We need the palm-side skin of a prosthetic right hand, 100 a year, with no money for a mould. Origin on the wrist axis at the wrist's face: x toward the thumb, y toward the fingers, z out of the palm.

It sits on a round aluminium plate, 49.6 mm across and 6 mm thick, with M2 threads in its rim at y 4, at -3, 27 and 83 degrees from x toward z. It meets the back shell at z -6. Two frame posts with M1.6 threads end at z 4, at x -3, y 84.5 and x 21, y 95.8.

It carries a tapered circuit board, 66 mm long, at z 13 on the little-finger side, with sockets underneath, and a small board at z 9.5 near the thumb's root. Boards, lid and thumb cover need eleven M1.6 threads, opened often. The fingers must fold against it. The thumb stands out through it, on a pivot at x 22.9, y 52.7, z 23.5, and swings 50 degrees about an axis at z 8.1. Inside, it must clear the frame's foot, which reaches x 18, y 10 and z 9.5; the index finger's rocker, which sweeps 9.8 mm round the knuckle at y 107.3, z 3; and the thumb's Geneva arms, which sweep 9.9 mm round an axis at x 27, z 0.7. A round guard, 7.2 mm across, sits on the long board's far corner. The frame takes the grip loads. Width: 95 mm at most.

With the loads in the frame, this is a cover and a tray. Board seats, bosses and undercuts would need a mould with slides; laser-sintered PA12 needs no tool, so I put them all in one piece.

The skin is 1.6 mm thick, but about 1.4 mm at the edge of the thumb's opening and 1 mm where the lid laps over it. It flows from a round wrist to a nearly square palm, 85 mm across at its widest. A 49.9 mm seat slips over the wrist plate, and three rim screws and two post screws hold the shell.

The main board lies in a recess with a 1.4 mm floor, opened below for its sockets. The small board has its own bay, with a slot for its flat lead. M1.6 threads cut in nylon would soon strip, so eleven metal inserts are melted into 2.6 mm holes; the bosses under the boards leave 1.3 mm of wall round them.

The front edge is cut away where the fingers fold in. The band below the knuckles has 18 holes of 3.4 mm, and two of them let the post screws through. Four more, in the front row, are only 2 mm across, for the cuts for the closed fingers are near. With 3.4 mm holes at x 8.5, y 99.3 and x 18.2, y 99.7, by the middle finger's cut, the web left is under 0.5 mm outside and runs out to nothing inside; with the same at x 29.5, y 100 and x 39, y 99.3, by the index finger's, it thins from 0.7 mm or more outside to 0.4 mm or less inside. That is too thin to sinter. The 2 mm holes, all at y 99.1 but the one at x 29.5, which is at y 100, leave 0.9 mm or more.

CAD program (FreeCAD, mm):

```python
"""Palm shell. The wrist axis lies at z 30 here, so every z is 30 more than in the brief."""

import math
import FreeCAD as App
import Part
from FreeCAD import Vector

WRIST_Z = 30
PLATE_D = 49.6
PLATE_SEAT_D = 49.9
PLATE_T = 6
PALM_SCREW_ANGLES = (83, 27, -3)
RIM_SCREW_Y = 4
POST_TOP = 34
FOOT_W = 36
FOOT_T = 4
FOOT_TOP = 39.5
FRAME_POSTS = [(-3, 84.5), (21, 95.8)]
POST_D = 4.6
WHEEL_W = 5
HUB_L = 7.5
KNUCKLE_Z, FAN = 33, 4
ROW_ANGLE, RING_AT, INDEX_AT = 5, (-8.6, 104.8), (35.2, 107.3)
ROW = {"middle": 22.5, "ring": 0, "little": -23.4}  # along the row of geared knuckles
FINGERS = ("index", "middle", "ring", "little")
BENT = {"index": 46, "middle": 34, "ring": 34, "little": 26}
TO_OPEN, KNUCKLE_TRAVEL = 40, 80
KNUCKLE_W = 10.5
WEB_HALF = 1.1
SLEEVE_GAP = 0.25
GEAR_W = 4.1
SHAFT_Z = 30.7
CONROD_EYE_R = 2.7
ROCKER_R = 7.1
INDEX_WHEEL_X = -20
BEVEL_BACK = {"gear": 10, "pinion": 12}
THUMB_PIVOT = (22.9, 52.7, 53.5)
SWING, SWING_Z, SWING_LEAN = 50, 38.1, ROW_ANGLE - 2 * FAN  # the swing axis lies along the index, so that the swung thumb meets its tip
GENEVA_CENTRES = 16
GENEVA_ENTRY = 45
GENEVA_T = 3
GENEVA_PIN_L = 8
GENEVA_ARM_R = 2.7
GENEVA_ARM_T = 2
GENEVA_GAP = 0.2
CARRIER_HALF = 4.2
SHELL_ROWS = [(0.3, -28.3, 28.6, 1.6, 58.4, 2), (8, -26.8, 30.5, 2.5, 57.2, 2.05), (16, -26.6, 33, 3.6, 54.8, 2.3), (24, -28.3, 35.2, 4.8, 52.3, 2.7),
              (32, -31, 37, 5.8, 50.2, 3.2), (40, -33.6, 38.4, 6.5, 48.7, 3.7), (48, -35.8, 39.4, 6.9, 47.7, 4.2), (56, -37.6, 40.5, 7, 47, 4.6),
              (64, -38.8, 41.6, 7, 46.6, 5), (72, -39.4, 42.8, 7, 46.4, 5.4), (80, -39.6, 43.8, 7, 46.2, 5.8), (88, -39.7, 44.3, 7, 46, 6.2),
              (97, -40.2, 44.3, 7, 45.7, 6.4), (106, -40.4, 43.6, 7.1, 45, 6.4), (115, -40, 42.8, 7.4, 44, 6.4)]
SHELL_WALL = 1.6
PARTING_Z = 24
LIP_Z = 18.3
LINING_Z = 43.8
INDEX_ROOM_R = 9.6
SHELL_FRONT = [(-46, 107.2), (8, 113.4), (50, 113.4)]
PAD_EDGE = [(-44, 88), (-34.5, 92.3), (-23.5, 95.8), (-13, 98.8), (5, 101.7), (24, 102.5), (38, 102.3), (44, 100), (48, 95)]
PAD_HOLE_D = 3.4
FRONT_HOLE_D, FRONT_HOLES = 2, [(39, 99.1), (29.5, 100), (18.2, 99.1), (8.5, 99.1)]  # small, to leave 0.9 mm or more beside the closed fingers' cuts
PAD_HOLES = [(38.2, 94.8), (37.5, 88.5), (29, 95.6), (28, 89), (21, 95.8), (20.6, 86), (5.3, 95.3), (4.3, 86),
             (-2.7, 96.3), (-2.8, 91.4), (-3, 84.5), (-13.4, 95.4), (-13.3, 90.7), (-13.4, 83.6), (-23.5, 91.2), (-23, 86), (-34.8, 88.8), (-34.2, 84.2)]
PAD_WINDOW, PAD_PEEP = (13.4, 94.3, 5.4, 7.6), (13.5, 88.6, 2.2)
THENAR = [(34.5, 64.5), (24, 63.8), (13.4, 61.6), (8.2, 54), (6.9, 45), (8.2, 37.2), (14, 33), (22, 28), (32, 29), (36, 41), (37, 54)]
SCOOP_AT, SCOOP_R, SCOOP_Z = (29, 61), 110, 45.1
NOTCH = (18.6, 9.8, 30.5)  # the connector board's bay: side wall, near and far end
BOARD_Z = 43
LINK_BOARD_Z = 39.5
BOARD_OUTLINE = [(-0.5, 15), (3.3, 80.3), (-28.2, 78.2), (-29, 64), (-27, 47.5), (-20.6, 31), (-14.2, 14.5)]
BOARD_BAY = [(3, 14), (4.6, 81.2), (-29, 79), (-29.9, 64), (-27.9, 47.3), (-15, 13.6)]
LID_SEAT, LID_SEAT_DEEP = [(3.4, 12.4), (5.4, 82.8), (-45, 79.4), (-45, 12.4)], 0.6
BOARD_SCREWS = [(-26, 62.5), (-13.4, 74), (-11.8, 17)]
BOARD_WELL = (-22, 46, -0.2, 71.3)
LID_INSERTS, LID_SCREWS = [(-32.4, 66), (-28, 40.2), (-19.3, 17.5)], [(6.8, 18.5), (13.6, 30.6)]
SIDE_SCREW_AT = (43.5, 93, 35)  # holds the thumb cover's edge
LINK_BOARD_SCREWS = [(21.4, 12.4), (21.4, 27.9)]
INSERT_D, INSERT_L = 2.6, 3


def polar(r, angle):
    return r * math.cos(math.radians(angle)), r * math.sin(math.radians(angle))


def pos(x, y, z=0):
    return App.Placement(Vector(x, y, z), App.Rotation())


def turn(angle, axis=Vector(0, 0, 1)):
    return App.Placement(Vector(0, 0, 0), App.Rotation(axis, angle))


ALONG_X = turn(120, Vector(1, 1, 1))  # x to y, y to z, z to x
ALONG_Y = turn(-90, Vector(1, 0, 0))
GEAR_X = -WEB_HALF - GEAR_W / 2
SPLAY = {"middle": -FAN, "ring": 0, "little": FAN}
ROW_PLACE = pos(*RING_AT, KNUCKLE_Z) * turn(ROW_ANGLE)
KNUCKLE = {"index": pos(*INDEX_AT, KNUCKLE_Z) * turn(ROW_ANGLE - 2 * FAN),
           **{f: ROW_PLACE * pos(u, -GEAR_X * math.sin(math.radians(SPLAY[f]))) * turn(SPLAY[f]) for f, u in ROW.items()}}
CLOSED = {f: min(BENT[f], BENT["middle"]) + KNUCKLE_TRAVEL - TO_OPEN for f in FINGERS}


def on_finger(finger, angle=0):
    """A place in a finger's plane, with z along its axles."""
    return KNUCKLE[finger] * ALONG_X * turn(angle)


APEX_X = INDEX_WHEEL_X - WHEEL_W / 2 + HUB_L + BEVEL_BACK["gear"]  # where the Geneva shaft's axis meets the crank shaft's
THUMB_RISE = THUMB_PIVOT[2] - SWING_Z
PIVOT_SEEN = KNUCKLE["index"].inverse().multVec(Vector(*THUMB_PIVOT))  # from the index knuckle
GENEVA_DIP = math.degrees(math.asin((SWING_Z - SHAFT_Z) / GENEVA_CENTRES))
GENEVA_AT = polar(GENEVA_CENTRES, -GENEVA_DIP)
SWING_ARM = PIVOT_SEEN.x - APEX_X + GENEVA_AT[0]
BRACKET = pos(*THUMB_PIVOT) * turn(SWING_LEAN) * pos(-SWING_ARM, 0, -THUMB_RISE)
GENEVA = BRACKET * pos(GENEVA_AT[0], 0, GENEVA_AT[1]) * ALONG_Y
GENEVA_Y = -CARRIER_HALF - GENEVA_T
DRIVER = GENEVA * pos(0, 0, GENEVA_Y) * turn(90)  # x points down, which keeps the seam of a cylinder off the side wall
GENEVA_THROW = GENEVA_CENTRES * math.sin(math.radians(SWING / 2)) / math.sin(math.radians(SWING / 2 + GENEVA_ENTRY))
WRIST = pos(0, 0, WRIST_Z) * turn(90, Vector(1, 0, 0))  # z toward the forearm


def outline(points, radius=0):
    """A polygon's face, with its corners rounded if a radius is given."""
    corners = [Vector(x, y, 0) for x, y in points]
    if not radius:
        return Part.Face(Part.makePolygon(corners + corners[:1]))
    arcs = []
    for before, at, after in zip(corners[-1:] + corners[:-1], corners, corners[1:] + corners[:1]):
        a = (before - at).normalize()
        b = (after - at).normalize()
        half = a.getAngle(b) / 2
        reach = radius / math.tan(half)
        middle = at + (a + b).normalize() * (radius / math.sin(half) - radius)
        arcs.append((at + a * reach, middle, at + b * reach))
    edges = []
    for arc, following in zip(arcs, arcs[1:] + arcs[:1]):
        edges.append(Part.Arc(*arc).toShape())
        edges.append(Part.LineSegment(arc[2], following[0]).toShape())
    return Part.Face(Part.Wire(edges))


def oblong(x0, y0, x1, y1, radius=0):
    return outline([(x0, y0), (x1, y0), (x1, y1), (x0, y1)], radius)


def slab(face, start, end, on=App.Placement()):
    """Extrudes a face between two heights over a plane."""
    solid = face.translated(Vector(0, 0, start)).extrude(Vector(0, 0, end - start))
    return solid.transformed(on.toMatrix())


def drill(d, start, end, *centres, on=App.Placement()):
    return [Part.makeCylinder(d / 2, end - start, Vector(x, y, start)).transformed(on.toMatrix())
            for x, y in centres or [(0, 0)]]


def cut_all(shape, tools):
    for tool in tools:
        shape = shape.cut(tool)
    return shape


def section(y, x0, x1, z0, z1, full, mid, count=40):
    """A rounded outline across y, widest at the height mid. full: 2 an ellipse, 6 nearly square."""
    points = []
    for k in range(count):
        c, s = polar(1, 360 * k / count - 90)
        r = (abs(c) ** full + abs(s) ** full) ** (-1 / full)
        points.append(Vector((x0 + x1) / 2 + (x1 - x0) / 2 * r * c, y, mid + (z1 - mid if s > 0 else mid - z0) * r * s))
    curve = Part.BSplineCurve()
    curve.interpolate(Points=points, PeriodicFlag=True, Parameters=[float(k) for k in range(count + 1)])
    return Part.Wire([curve.toShape()])


def rim_place(angle):
    """On the wrist plate's rim, with z outward."""
    return turn(angle) * pos(PLATE_D / 2, 0, -RIM_SCREW_Y) * ALONG_X


GENEVA_START = -GENEVA_GAP - GENEVA_ARM_T


def palm_body(wall=0):
    rows = [section(y, x0 + wall, x1 - wall, z0 + wall, z1 - wall, full, WRIST_Z) for y, x0, x1, z0, z1, full in SHELL_ROWS]
    return Part.makeLoft(rows, True, False, False, 8)


def palm_height(x, y):
    """The height of the palm's skin over a point."""
    a, b = next((a, b) for a, b in zip(SHELL_ROWS, SHELL_ROWS[1:]) if b[0] >= y)
    _, x0, x1, _, z1, full = (p + (q - p) * (y - a[0]) / (b[0] - a[0]) for p, q in zip(a, b))
    return WRIST_Z + (z1 - WRIST_Z) * (1 - abs((2 * x - x0 - x1) / (x1 - x0)) ** full) ** (1 / full)


INSERTS = ([(*p, BOARD_Z) for p in BOARD_SCREWS] + [(*p, LINK_BOARD_Z) for p in LINK_BOARD_SCREWS]
           + [(*p, round(palm_height(*p) - (0.8 if p in LID_SCREWS else 1.4), 1)) for p in LID_SCREWS + LID_INSERTS])
SIDE_INSERT = pos(*SIDE_SCREW_AT) * ALONG_X
RIM_SEAT = 1.2
POST_SEAT = POST_TOP + 1.5
CLIP_AT, CLIP_R, CLIP_LIP = (BOARD_OUTLINE[1][0] - 0.8, BOARD_OUTLINE[1][1] - 1.2), 3.6, 1

bay = outline(BOARD_BAY, 1.5)
side, near, far = NOTCH

room = cut_all(palm_body(SHELL_WALL), [
    slab(oblong(-50, -1, 50, PLATE_T + 0.3), 0, 60),
    slab(bay.makeOffset2D(1.5), BOARD_Z - 1.4, 60),  # tray of the main board
    slab(oblong(side - 1.4, 0, 45, far + 0.4), LINK_BOARD_Z - 1.4, 60),
    slab(oblong(0, 25, 36, 82), LINING_Z, 60),  # thicker under the thumb's hollow
    *[Part.makeCylinder(INSERT_D, 20, Vector(x, y, z - INSERT_L - 1)) for x, y, z in INSERTS],
    *drill(2 * INSERT_D, -INSERT_L, 2, on=SIDE_INSERT),
    *drill(POST_D + 0.8, POST_TOP, 60, *FRAME_POSTS),
    *drill(2 * CLIP_R + 2.6, BOARD_Z - CLIP_LIP - 1.2, 60, CLIP_AT),
])

lid_seat = slab(outline(LID_SEAT, 2), POST_TOP + 2, 62).cut(palm_body(LID_SEAT_DEEP))

thenar_edge = Part.BSplineCurve()
thenar_edge.interpolate(Points=[Vector(x, y, 0) for x, y in THENAR], PeriodicFlag=True)
thenar = Part.Face(Part.Wire([thenar_edge.toShape()]))

pad_points = [Vector(x, y, 0) for x, y in PAD_EDGE]
pad_edge = Part.BSplineCurve()
pad_edge.interpolate(pad_points)
pad_sides = Part.makePolygon([pad_points[-1], Vector(PAD_EDGE[-1][0], 120, 0), Vector(PAD_EDGE[0][0], 120, 0), pad_points[0]])
opening = Part.Face(Part.Wire([pad_edge.toShape(), *pad_sides.Edges]))

# One half of the skin, hollowed, open to the fingers and seated on the wrist plate
before_front = outline([(-46, -1), (50, -1), *SHELL_FRONT[::-1]])
shell = palm_body().common(slab(before_front, PARTING_Z, 62))
cuts = [room, *drill(PLATE_SEAT_D, -PLATE_T - 1, 1, on=WRIST), slab(opening, LIP_Z, 60)]
for angle in PALM_SCREW_ANGLES:
    cuts += drill(2.3, -1, 8, on=WRIST * rim_place(angle))
    cuts += drill(4.3, RIM_SEAT, 8, on=WRIST * rim_place(angle))
cuts += drill(2 * INDEX_ROOM_R, -10, 10, on=on_finger("index"))

window_x, window_y, window_w, window_l = PAD_WINDOW
cuts += [
    lid_seat,
    Part.makeSphere(SCOOP_R, Vector(*SCOOP_AT, SCOOP_Z + SCOOP_R), Vector(0, -1, 0)),
    slab(thenar, LINK_BOARD_Z, 62),
    *drill(2 * (ROCKER_R + CONROD_EYE_R + 0.4), -KNUCKLE_W / 2 - 0.4, KNUCKLE_W / 2 + 0.4, on=on_finger("index")),  # way of the rocker
    *drill(2 * (GENEVA_THROW + GENEVA_ARM_R + 0.5), GENEVA_START - 0.5, GENEVA_START + GENEVA_PIN_L + 0.5, on=DRIVER),  # way of the Geneva arms
    slab(oblong(-PLATE_SEAT_D / 2, PARTING_Z - WRIST_Z, PLATE_SEAT_D / 2, 0), -PLATE_T - 1, 1, WRIST),
    slab(oblong(0, PLATE_T, FOOT_W / 2 + SLEEVE_GAP, PLATE_T + FOOT_T + SLEEVE_GAP), PARTING_Z, FOOT_TOP + SLEEVE_GAP),  # room for the frame's foot
    slab(oblong(-INDEX_ROOM_R, -INDEX_ROOM_R, 0, 0), -10, 10, on_finger("index")),
    slab(oblong(side, near, 45, far, 0.8), LINK_BOARD_Z, 62),
    slab(oblong(side + 1.4, 15, side + 6.6, 25.3), LINK_BOARD_Z - 3, LINK_BOARD_Z),  # way of the flat lead
    slab(bay, BOARD_Z, 62),
    slab(oblong(*BOARD_WELL, 1), BOARD_Z - 3, BOARD_Z),
    *drill(2 * CLIP_R + 0.5, BOARD_Z - CLIP_LIP, 62, CLIP_AT),
    *drill(PAD_HOLE_D, POST_SEAT, POST_SEAT + 20, *PAD_HOLES),
    *drill(FRONT_HOLE_D, POST_SEAT, POST_SEAT + 20, *FRONT_HOLES),
    slab(oblong(window_x - window_w / 2, window_y - window_l / 2, window_x + window_w / 2, window_y + window_l / 2, 1.8), POST_SEAT, POST_SEAT + 20),
    *drill(PAD_PEEP[2], POST_SEAT, POST_SEAT + 20, PAD_PEEP[:2]),
    *drill(1.8, POST_TOP, POST_SEAT, *FRAME_POSTS),
    *[slab(oblong(0, 0, 30, 8.2), -9.8, 9.8, on_finger(f, CLOSED[f])) for f in FINGERS],  # room for the closed fingers
    *drill(INSERT_D, POST_TOP, 62, *[(x, y) for x, y, _ in INSERTS]),
    *drill(INSERT_D, -INSERT_L, 0, on=SIDE_INSERT),
    *drill(3.6, 0, 5, on=SIDE_INSERT),
    *[Part.makeCylinder(1.8, 10, Vector(x, y, z)) for x, y, z in INSERTS if (x, y) in LID_SCREWS],
]

result = cut_all(shell, cuts).removeSplitter()
Part.show(result)
```
